Eight cables and hoses run through a fixed steel tube in a robot's waist, and bend out at both mouths. As the robot swings 170° each way they rub there. This part protects them; each mouth has one.

Measured back from the tube's end:
- Tube outside 47.96 mm, bore 45 mm, end tapered on the outside.
- Groove round the outside from 2 to 5.5 mm, 0.4 mm deep, with flanks sloped at 25°.
- A seal or a flange begins at 6 mm.

Round the upper mouth turns a bore of 59 mm. The 45 mm way must stay clear. The cables drag with an estimated 60 N. The part goes on after the tube is installed, and a worn one must come off without harm to the tube. Yearly need: 1,600.

Cable jackets slide well on acetal, and it stretches enough to pass over the tube and drop into the groove. At 1,600 a year it is turned from tube stock, without a mould.

A 3 mm lip stands beyond the steel. It keeps the 45 mm bore, and its mouth has a 1.5 mm chamfer where the cables bend. A 5 mm skirt goes over the outside and stops 1 mm short of the seal or flange.

The skirt's bead is 47.3 mm, so it catches by (47.96 − 47.3) / 2 = 0.33 mm a side, and stretches 1.4% on the way. Once home it lies slack in the groove. The bead's inner flank slopes at 25° like the groove's, so a puller draws a worn liner off. The 52 mm outside leaves 3.5 mm to the turning bore.

The model, in FreeCAD:

```python
"""Tube liner."""

import math
import FreeCAD as App
import Part
from FreeCAD import Vector

LEAD = 0.5  # lead-in chamfer
J1_SEAL = (48, 72, 8)
TUBE_D = J1_SEAL[0]
HARNESS_BORE = 45
LINER_D, LINER_LIP, LINER_SKIRT, LINER_PLAY, SNAP_SPAN, SNAP_DEPTH, SNAP_ANGLE = 52, 3, 5, 0.1, (2, 5.5), 0.4, 25


def lathe_points(profile):
    """(radius, z) round a turned section, from its corners (diameter, z) and chamfered corners (diameter, z, chamfer)."""
    corners, points = [Vector(p[0] / 2, 0, p[1]) for p in profile], []
    for k, (corner, given) in enumerate(zip(corners, profile)):
        beside = (corners[k - 1], corners[(k + 1) % len(corners)]) if len(given) > 2 else ()
        points += [corner + (other - corner).normalize() * given[2] for other in beside] or [corner]
    return [(p.x, p.z) for p in points]


def half_section(profile):
    points = [Vector(r, 0, z) for r, z in lathe_points(profile)]
    return Part.Face(Part.makePolygon(points + points[:1]))


def turned(profile):
    return Part.makeSolid(half_section(profile).revolve(Vector(0, 0, 0), Vector(0, 0, 1), 360))


SNAP_FLANK = SNAP_DEPTH / math.tan(math.radians(SNAP_ANGLE))
LINER_BORE = TUBE_D + LINER_PLAY
LINER_BEAD = LINER_BORE - 2 * SNAP_DEPTH
TUBE_LINER = [(HARNESS_BORE, 0, 0.3), (LINER_BEAD, 0), (LINER_BEAD, -LINER_SKIRT, LEAD), (LINER_D, -LINER_SKIRT, 0.3), (LINER_D, LINER_LIP, LEAD), (HARNESS_BORE, LINER_LIP, LINER_LIP / 2)]
LINER_RECESS = [(LINER_BEAD, -SNAP_SPAN[0] - SNAP_FLANK), (LINER_BORE, -SNAP_SPAN[0]), (LINER_BORE, 0), (LINER_BEAD, 0)]

liner = turned(TUBE_LINER).cut(turned(LINER_RECESS)).removeSplitter()

result = liner
Part.show(result)
```
